Carries everything that turns in a single-bearing alternator at 1,500 rpm. The engine's flywheel supports its front end through thin steel discs.

x is from the alternator's front mounting face, positive to the rear.

- Discs: bore 40.1, x = −39.6 to −36.6
- Drive hub and fan: bore 55, x = −36.6 to 62, fitted from the front
- Pole core: bore 58, x = 155 to 415
- Exciter core: bore 40, x = 472 to 537
- Bearing 6306 (30 bore, 19 wide) from x = 561, with a circlip behind it
- Diode ring: bore 25, x = 585 to 595
- Keys 16 × 10 × 80, sunk 6, centred at x = 10 and 285
- Eight thin leads must pass from x = 443–472 to the rear end, under the bearing
- Torque 245 N m; wound core about 55 kg; air gap 1
- 1,200 a year

Stiffness matters more than strength. 245 N m gives only 7.5 MPa at 55 diameter. The 55 kg core on a span of about 610 bends a 58 shaft by some 0.02, small against a gap of 1.

A collar of 65 between x = 62 and 155 stops the fan from the front and the core from the rear. Behind it the seats step down (58, 48, 40, 37, 30, 25), so each part slides freely over the smaller ones to its own place. Hub, fan and core seats are 0.08 oversize for shrinking, and every seat has a lead-in.

The leads enter by two 12 cross holes at x = 450 and 460, and run to the end in a 14 bore, which leaves 8 of wall under the bearing.

I turn it from C45 between centres, mill the keyways, drill, grind the seats and balance it.

The part in OpenSCAD (millimetres):

```openscad
// Rotor shaft.

$fn = 96;

DISC_X = -39.6;
DISC_T = 1.5;
HUB_X = [DISC_X + 2 * DISC_T, 18];
PILOT_D = 40;
DRIVE_D = 55;
SHOULDER_X = 62;
KEY_L = 80;
KEY_W = 16;
KEY_H = 10;
KEY_SUNK = 6;
SHRINK = 0.08;        // interference of the shrunk seats
LIGHT_SHRINK = 0.05;  // and of the exciter core's seat
CORE_X = [155, 415];
ROTOR_SEAT = 58;
CORE_MID = (CORE_X[0] + CORE_X[1]) / 2;
KEYS = [[10, DRIVE_D], [CORE_MID, ROTOR_SEAT]];  // the middle of each key, and its seat
EXCITER_X = [472, 537];
EXCITER_SEAT = 40;
BEARING_X = EXCITER_X[1] + 24;
BEARING_BORE = 30;
BEARING_W = 19;
GROOVE_D = 28.6;  // circlip 30 x 1.5, DIN 471
GROOVE_W = 1.6;
BOSS_END = BEARING_X + BEARING_W + 1;
CARRIER_X = [BOSS_END + 4, BOSS_END + 14];
CARRIER_SEAT = 25;
SHAFT_X = [DISC_X - 2, CARRIER_X[1]];
SHAFT_STEPS = [  // diameter, to x
    [PILOT_D, HUB_X[0]],
    [DRIVE_D + SHRINK, SHOULDER_X],
    [65, CORE_X[0]],
    [ROTOR_SEAT + SHRINK, CORE_X[1]],
    [48, EXCITER_X[0]],
    [EXCITER_SEAT + LIGHT_SHRINK, EXCITER_X[1]],
    [37, BEARING_X],
    [BEARING_BORE + 0.01, CARRIER_X[0]],
    [CARRIER_SEAT + 0.04, SHAFT_X[1]]
];
// the way under the bearing for the leads of field and armature
SHAFT_BORE = 14;
SHAFT_BORE_L = 153;
CROSS_HOLE_D = 12;
CROSS_HOLES = [[450, -45], [460, 135]];  // x, turn
eps = 0.01;

// A profile of (radius, length) revolved about the x axis.
module turned(profile) {
    rotate([0, 90, 0])
        rotate_extrude()
            polygon(profile);
}

module flat_ring(outside, bore, span) {
    turned([[bore / 2, span[0]], [outside / 2, span[0]],
            [outside / 2, span[1]], [bore / 2, span[1]]]);
}

module slot(length, width) {
    hull()
        for (side = [-1, 1])
            translate([side * (length - width) / 2, 0])
                circle(d = width);
}

// Each seat has a lead-in at the end that its hub comes from.
function seat_profile(d, x, end) =
    end <= SHOULDER_X
        ? [[d / 2 - 0.5, x], [d / 2, x + 1], [d / 2, end]]
        : [[d / 2, x], [d / 2, end - 1], [d / 2 - 0.5, end]];

function shaft_profile() = [
    for (i = [0 : len(SHAFT_STEPS) - 1])
        let (x = i == 0 ? SHAFT_X[0] : SHAFT_STEPS[i - 1][1])
            each seat_profile(SHAFT_STEPS[i][0], x, SHAFT_STEPS[i][1])
];

module shaft() {
    difference() {
        turned(concat([[0, SHAFT_X[0]]], shaft_profile(), [[0, SHAFT_X[1]]]));

        flat_ring(PILOT_D, GROOVE_D, [BEARING_X + BEARING_W, BEARING_X + BEARING_W + GROOVE_W]);

        for (key = KEYS)
            translate([key[0], 0, key[1] / 2 - KEY_SUNK])
                linear_extrude(KEY_H)
                    slot(KEY_L, KEY_W);

        translate([SHAFT_X[1] - SHAFT_BORE_L, 0, 0])
            rotate([0, 90, 0])
                cylinder(d = SHAFT_BORE, h = SHAFT_BORE_L + eps);

        for (hole = CROSS_HOLES)
            translate([hole[0], 0, 0])
                rotate([hole[1], 0, 0])
                    cylinder(d = CROSS_HOLE_D, h = DRIVE_D);
    }
}

shaft();
```
